This piece hangs a drive wheel's fixed axle from the frame of a floor sweeper. Take the wheel axis as datum.

- Frame: an upright steel cheek, 6 mm thick, with four 9 mm holes 22 mm before and behind the axis, 65 and 120 mm above it. M8 x 25 screws come from its far side.
- Axle: 20 mm round, with level flats 17 mm apart.
- A cap 25 mm high closes from below. Its top stands 0.5 mm under the axis. Two M8 x 45 screws pass up through it, 23 mm before and behind the axis and 12.5 mm from the cheek.
- The brake's back lies 25 mm from the cheek and may touch. The chassis plate is 146 mm above the axis.

The tyre's centre is 87 mm from the cheek and carries 500 N, or 1.5 kN in a jolt. The brake turns the axle with 32 N m. The wheel must come out downward. Wet floors. 600 a year.

The leg has to carry an overhung wheel and let it drop out, so it is the upper half of a clamp. I mill it from 70 x 25 mm flat bar in 6061-T6. The bar's thickness fills the room between cheek and brake. The alloy stands wet floors without a coat.

A notch 20.1 mm wide and 8 mm deep bears on the axle's upper flat, which also takes the brake's torque. The foot ends 0.5 mm above the axis. With the cap as far below, 1 mm stays open, so the screws squeeze the axle and not the two halves.

The cap screws enter M8 holes 24 mm deep. After 25 mm of cap and the gap, 19 mm of thread holds. The four cheek screws have tapped holes right through.

In a jolt the lower screw row sees 1,500 N x 74.5 mm / 5,625 mm³ = 20 MPa, which is little for this alloy.

The part in build123d (millimetres):

```python
"""Axle leg, drawn lying flat: x runs along the floor, y up and z through the thickness, from one broad face. The origin lies 100 mm under the wheel axis."""

import math
from build123d import *

SIDES = (-1, 1)
CUT = Mode.SUBTRACT


def course(points, r=0, closed=False):
    """Lines and arcs through corners (u, v) or (u, v, radius); r rounds those that give none."""
    corners, ends, count = [Vector(p[0], p[1]) for p in points], [], len(points)
    for k, corner in enumerate(corners):
        radius = (points[k][2] if len(points[k]) > 2 else r) * (closed or 0 < k < count - 1)
        if not radius:
            ends.append([corner])
            continue
        back, on = (corners[k - 1] - corner).normalized(), (corners[(k + 1) % count] - corner).normalized()
        half = math.radians(back.get_angle(on)) / 2
        run = radius / math.tan(half)
        ends.append([corner + back * run, corner + (back + on).normalized() * (radius / math.sin(half) - radius), corner + on * run])
    edges = []
    for k, here in enumerate(ends):
        if len(here) == 3:
            edges.append(Edge.make_three_point_arc(*here))
        if (closed or k < count - 1) and (ends[(k + 1) % count][0] - here[-1]).length > 1e-6:
            edges.append(Edge.make_line(here[-1], ends[(k + 1) % count][0]))
    return edges


def outline(points, r=0):
    """The face inside a closed course."""
    face = Face(Wire(course(points, r, closed=True)))
    return face if face.normal_at().Z > 0 else -face


def panel(u0, u1, v0, v1, r=0):
    return outline([(u0, v0), (u1, v0), (u1, v1), (u0, v1)], r)


def centred(length, width, r=0, u=0, v=0):
    return panel(u - length / 2, u + length / 2, v - width / 2, v + width / 2, r)


def flank(y):
    """Sketch plane (x, z) at y, facing -y, which is down on the robot."""
    return Plane.XZ.offset(-y)


def bore(points, d, plane=Plane.XY, depth=None):
    """Holes at points of a plane: through, or to a depth behind it."""
    with Locations(*(plane.location * Pos(u, v, -(depth or 0) / 2) for u, v in points)):
        Cylinder(d / 2, depth or 2000, mode=CUT)


AXLE_Z = 100
LEG_SCREWS = [(s * 22, z) for z in (165, 220) for s in SIDES]
AXLE_FLATS = 17
LEG_W = 70
LEG_T = 25
LEG_TOP = 240
CLAMP_GAP = 0.5
SEAT_W = 20.1
CAP_SCREW_X, CAP_SCREW_DEPTH = 23, 24

with BuildPart() as leg:
    extrude(panel(-LEG_W / 2, LEG_W / 2, AXLE_Z + CLAMP_GAP, LEG_TOP), LEG_T)
    extrude(centred(SEAT_W, AXLE_FLATS, v=AXLE_Z), LEG_T, mode=CUT)
    bore(LEG_SCREWS, 8)
    bore([(s * CAP_SCREW_X, LEG_T / 2) for s in SIDES], 8, flank(AXLE_Z + CLAMP_GAP), CAP_SCREW_DEPTH)

result = leg.part
```
